- Mounts the small servo that tilts a drone's rear camera from rearward to straight down.
- Datum: the middle of the rear beam's underside; x across the aircraft, z up. The beam is 20 mm wide.
- The beam offers M4 threads at x = 0 and 24, 3 mm forward of its centre line, and in the same row an empty seat for a third rivet nut at x = −24.
- Servo: its tilt axis runs along x at z = −37.5, under the beam's centre line. The body is 12.2 mm wide and 22.8 mm high, from z = −20.8 to −43.6. Its ears bear on a face at x = −28, with M2 screws at z = −18.3 and −46.1, driven from the camera's side.
- Camera: 22 g, 20 mm square and 28 mm long along x, on the servo's output and centred on x = 0. Its lens stands 6 mm proud.
- Torque: 0.18 N·m at most. Wet; 400 a year.

The servo needs an upright face at x = −28 and the beam offers a level one, so an angle joins them. It is 3 mm 5052, laser cut and bent once.

Three millimetres comes from the ear screws. Nuts that small would be awkward to hold close beside the servo's body, so the M2 holes are tapped in the sheet, which gives the screws six turns of thread. The servo's body passes through a 12.7 × 23.3 mm window, with 0.25 mm to spare all round.

At 19 mm the strip stays within the beam's width, and keeps 3 mm of metal on each side of the window. The foot runs 64 mm over the camera and uses the threads at x = 0 and 24; the empty seat lies too close to the bend. Its underside is 34.5 mm above the tilt axis, so the camera and its lens turn freely below it.

CAD program (CadQuery, mm):

```python
"""Servo bracket, in the aircraft's coordinates: the middle of the rear beam's underside lies at (0, 249.5, 515.5), and forward is -y."""

import cadquery as cq

CLEAR = {2: 2.4, 3: 3.4, 4: 4.5, 5: 5.5, 6: 6.6}  # clearance holes, ISO 273
MOTOR_X, MOTOR_Y, ARM_Z = 652, 721.5, 548
BEAM_W = 20
BEAM_H = 65
BEAM_X = 180
BEAM_Y = BEAM_X + MOTOR_Y - MOTOR_X
FRAME_LOW = ARM_Z - BEAM_H / 2
BRACKET_T, BRACKET_SCREW_X, BRACKET_SCREW_IN = 3, 24, 3
TILT_AT, SERVO_X, SERVO_EARS, SERVO_SIZE, SERVO_AX = (BEAM_Y, 478), -28, (-19.2, 8.6), (22.8, 12.2), 6.1


def angle_section(plane, foot, drop):
    """A bent bracket: its foot lies under z = 0 toward +x, its leg hangs at x = 0."""
    t = BRACKET_T
    return (
        plane.moveTo(2 * t, 0)
        .lineTo(foot, 0)
        .lineTo(foot, -t)
        .lineTo(2 * t, -t)
        .tangentArcPoint((t, -2 * t), relative=False)
        .lineTo(t, -drop)
        .lineTo(0, -drop)
        .lineTo(0, -2 * t)
        .tangentArcPoint((2 * t, 0), relative=False)
        .close()
    )


BRACKET_SCREW_Y = BEAM_Y - BRACKET_SCREW_IN
SERVO_FOOT, SERVO_DROP = 64, 52

bracket = angle_section(
    cq.Workplane("XZ", origin=(SERVO_X - BRACKET_T, BEAM_Y, FRAME_LOW)), SERVO_FOOT, SERVO_DROP
).extrude(BEAM_W / 2 - 0.5, both=True)

leg = cq.Workplane("YZ", origin=(SERVO_X - BRACKET_T, 0, 0))
servo_window = (
    leg.center(TILT_AT[0], TILT_AT[1] + SERVO_SIZE[0] / 2 - SERVO_AX)
    .rect(SERVO_SIZE[1] + 0.5, SERVO_SIZE[0] + 0.5)
    .extrude(BRACKET_T)
)
ear_holes = (
    cq.Workplane("YZ", origin=(SERVO_X - BRACKET_T, 0, 0))
    .pushPoints([(TILT_AT[0], TILT_AT[1] - z) for z in SERVO_EARS])
    .circle(2 / 2)
    .extrude(BRACKET_T)
)
screw_holes = (
    cq.Workplane("XY", origin=(0, 0, FRAME_LOW))
    .pushPoints([(x, BRACKET_SCREW_Y) for x in (0, BRACKET_SCREW_X)])
    .circle(CLEAR[4] / 2)
    .extrude(-BRACKET_T)
)

result = bracket.cut(servo_window).cut(ear_holes).cut(screw_holes)
```
